We want a latch that holds a pipe shear's two handles together in the tool bag, and that a thumb can flip off.

It hinges in a 2.5 mm cross hole near the lower handle's tip, where that handle is about 12 mm wide. With the tool closed for the bag, the upper handle's back is 40.5 mm above the hole; squeezing the handles to their stop brings it about 2 mm closer. The upper handle is 13.8 mm wide there, with a back that rounds over into the sides within about 4 mm, and has a 0.5 mm pip on each side, plus paint; the latch must spring over these pips and then stay behind them. A light spring in the tool pushes the handles apart and keeps the latch taut. It should fit without tools. It will be wet, knocked and flipped several times a day. 50,000 a year.

The latch must flex over two pips, hinge in a hole and survive knocks, and a single bent wire does all that. I take 1.5 mm stainless spring wire, which needs no plating, formed in one setup and tumbled bright.

The legs are 14.3 mm apart inside. That clears the 13.8 mm handle but not its pips, so each leg springs out by roughly 0.3 mm as it passes. The top bar's inner side is 40.75 mm from the hinge. With the handles squeezed, it drops over the handle's rounded back with about 2 mm to spare; let go, the tool's spring draws it taut.

At the foot both ends turn inward and stop 1.5 mm short of the middle. They reach well into the handle, so the legs have to be spread on purpose to fit or remove the loop.

The bends have centreline radii of 3 mm at the feet and 5 mm at the top, gentle enough for hard wire.

The part in CadQuery (millimetres):

```python
"""Loop."""

import cadquery as cq

LOOP_D = 1.5
LOOP_LENGTH = 41.5
LOOP_HALF = 7.9
LOOP_END = 1.5
LOOP_TOP_R = 5
LOOP_FOOT_R = 3


def bent_wire(d, path, start):
    return cq.Workplane("XY", origin=start).circle(d / 2).sweep(path)


def loop_path():
    return (
        cq.Workplane("YZ")
        .moveTo(0, LOOP_END)
        .lineTo(0, LOOP_HALF - LOOP_FOOT_R)
        .tangentArcPoint((LOOP_FOOT_R, LOOP_HALF), relative=False)
        .lineTo(LOOP_LENGTH - LOOP_TOP_R, LOOP_HALF)
        .tangentArcPoint((LOOP_LENGTH, LOOP_HALF - LOOP_TOP_R), relative=False)
        .lineTo(LOOP_LENGTH, LOOP_TOP_R - LOOP_HALF)
        .tangentArcPoint((LOOP_LENGTH - LOOP_TOP_R, -LOOP_HALF), relative=False)
        .lineTo(LOOP_FOOT_R, -LOOP_HALF)
        .tangentArcPoint((0, LOOP_FOOT_R - LOOP_HALF), relative=False)
        .lineTo(0, -LOOP_END)
    )


result = bent_wire(LOOP_D, loop_path(), (0, 0, LOOP_END))
```
